We need 900 a year of the piece that closes the far end of a linear axis and holds the outer bearing of its screw.

It bolts to the end of a beam 40 wide and 20 high. From the beam's back and centre line there are two M4 threads at ±10, height 10, and two 3.03 mm reamed holes at ±16, height 16.8. The bearing is an 8 × 22 × 7 angular contact type on an axis at height 43, and its inner face is level with the beam's end. It pushes outward, away from the beam, with up to 400 N of preload or 700 N in a stall. A circlip 13.5 mm across turns just outside the bearing, and the shaft's tip ends 9 mm from the beam. The beam's back lies on a bench. A carriage may run against the plate's inner face, also with 700 N. Indoor use.

The thrust is outward, so the bearing goes in from the beam's side and rests on a lip. That lip is 1 mm thick: 700 N over π × 22 × 1 = 69 mm² is about 10 MPa in shear. Bending counts for more: if the ring pushed only on the lip's inner edge, 1.5 mm from its root, it would reach 6 × 700 × 1.5 / (π × 22 × 1²) = 91 MPa, a third of the 275 MPa at which 6061-T6 yields. Its 19 mm hole leaves 1.5 mm of shoulder on the outer ring and lets the circlip turn freely.

Seat plus lip make the plate 8 mm thick. It is 40 wide and ends at height 56, 2 mm above the bearing.

At 700 N the plate tries to tip about its lower edge, where a 0.3 mm bevel puts the contact at height 0.6, and each M4 sees 700 × 42.4 / (2 × 9.4) = 1.6 kN, which an M4 tightened to 2.2 N m, about 2.5 kN, covers. The seat and the blind dowel holes are milled in one set-up, the counterbores in a second. The lower edge stays 0.3 mm clear of the bench.

The model, in CadQuery:

```python
"""End plate. The beam's end lies on z = 0; the far bearing goes in from that side, up to the lip."""

import cadquery as cq

CLEAR = {2.5: 2.9, 3: 3.4, 4: 4.5}
CBORE = {2.5: 5, 3: 6, 4: 8}
CBORE_DEPTH = 4.4
DOWEL_DEPTH = 4
DOWEL_SEAT_D = 2.98
EDGE = 0.3  # broken edges and lead-ins
WIDTH = 40
PLATE_T = 8
AXIS_H = 43
BEAM_H = 20
SLOT_X = 10
PORTS = [(s * SLOT_X, BEAM_H / 2) for s in (-1, 1)]
DOWELS = [(s * 16, 16.8) for s in (-1, 1)]
PLATE_R = 3
END_PLATE_H = 56
PLATE_RELIEF = 0.3  # the plate stops short of the beam's back, so that only the beam lies on the bench
LIP_T = 1
END_LIP_D = 19
BEARING_D = 22
BEARING_SEAT_D = BEARING_D + 0.01


def cross_plate(width, bottom, height):
    """A cross plate, rounded at its two upper corners."""
    return (
        cq.Workplane("XY")
        .moveTo(0, (bottom + height) / 2)
        .rect(width, height - bottom)
        .extrude(PLATE_T)
        .edges("|Z and >Y")
        .fillet(PLATE_R)
    )


plate = (
    cross_plate(WIDTH, PLATE_RELIEF, END_PLATE_H)
    .moveTo(0, AXIS_H)
    .circle(END_LIP_D / 2)
    .cutBlind(PLATE_T)
    .moveTo(0, AXIS_H)
    .circle(BEARING_SEAT_D / 2)
    .cutBlind(PLATE_T - LIP_T)
    .faces("<Z or >Z")
    .edges()
    .chamfer(EDGE)
    .pushPoints(DOWELS)
    .circle(DOWEL_SEAT_D / 2)
    .cutBlind(DOWEL_DEPTH)
    .faces(">Z")
    .workplane(origin=(0, 0, PLATE_T))
    .pushPoints(PORTS)
    .cboreHole(CLEAR[4], CBORE[4], CBORE_DEPTH)
)

result = plate
```
